Please design the adjuster for the tension rod in a guitar neck. Turning it must load the rod to 2,100 N and hold the setting.

The datum is the outer face of a steel bearing plate with a 5.3 mm hole. The rod, threaded M5 × 0.8, stands 8 mm proud of it and can be drawn through by a few millimetres more as the neck straightens. Around the same axis runs a round-bottomed groove, 7.94 mm wide and open toward the head for over 50 mm. The string nut covers this groove from 17 to 22.5 mm beyond the plate, and at the outer edge its underside is only 3.8 mm from the axis, so a player has to reach the adjuster from outside that point, using an ordinary 4 mm hexagon key.

It must screw right off and leave by the groove if it ever needs replacing. The neck sees damp and sweat. We use 300 a year.

The groove sets the diameter: 7 mm leaves almost 0.5 mm at the sides and bottom and 0.3 mm under the string nut, so the nut turns freely and can be withdrawn. The string nut sets the length. At 22 mm the end lies just inside the covered stretch's outer edge, where the key finds it easily.

The key goes into a 4 mm hexagon socket, 6 mm deep, because there is no room for a spanner around the outside.

The M5 thread is tapped 14.8 mm deep. Leaving out about three pitches of tap lead, 12.4 mm is full thread. The rod fills 8 mm of it, so 4.4 mm, or 5.5 turns, is left for tightening.

The end face bears on the plate with about 16 mm², or 130 MPa at 2,100 N, which steel takes.

It is turned from free-cutting steel bar, which suits the small tapped bore, then parted off, broached, tumbled and zinc-plated.

The part in CadQuery (millimetres):

```python
"""Truss nut."""

import math

import cadquery as cq

ROD_D = 5
ROD_NUT_D, ROD_NUT_L, ROD_KEY, KEY_DEPTH, ROD_PITCH = 7, 22, 4, 6, 0.8
ROD_BORE = ROD_NUT_L - KEY_DEPTH - 1.5 * ROD_PITCH  # tapped to 1.5 pitches short of the socket: over 4 mm of full thread lie free beyond the rod's tip

bore = cq.Workplane("XY").circle(ROD_D / 2).extrude(ROD_BORE)
core = cq.Workplane("XY").circle((ROD_D - ROD_PITCH) / 2).extrude(ROD_NUT_L - KEY_DEPTH)
socket = (  # socket for a 4 mm hexagon key
    cq.Workplane("XY")
    .workplane(offset=ROD_NUT_L)
    .polygon(6, ROD_KEY / math.cos(math.pi / 6))
    .extrude(-KEY_DEPTH)
)

nut = (
    cq.Workplane("XY")
    .circle(ROD_NUT_D / 2)
    .extrude(ROD_NUT_L)
    .cut(bore)
    .cut(core)
    .cut(socket)
)

result = nut
```
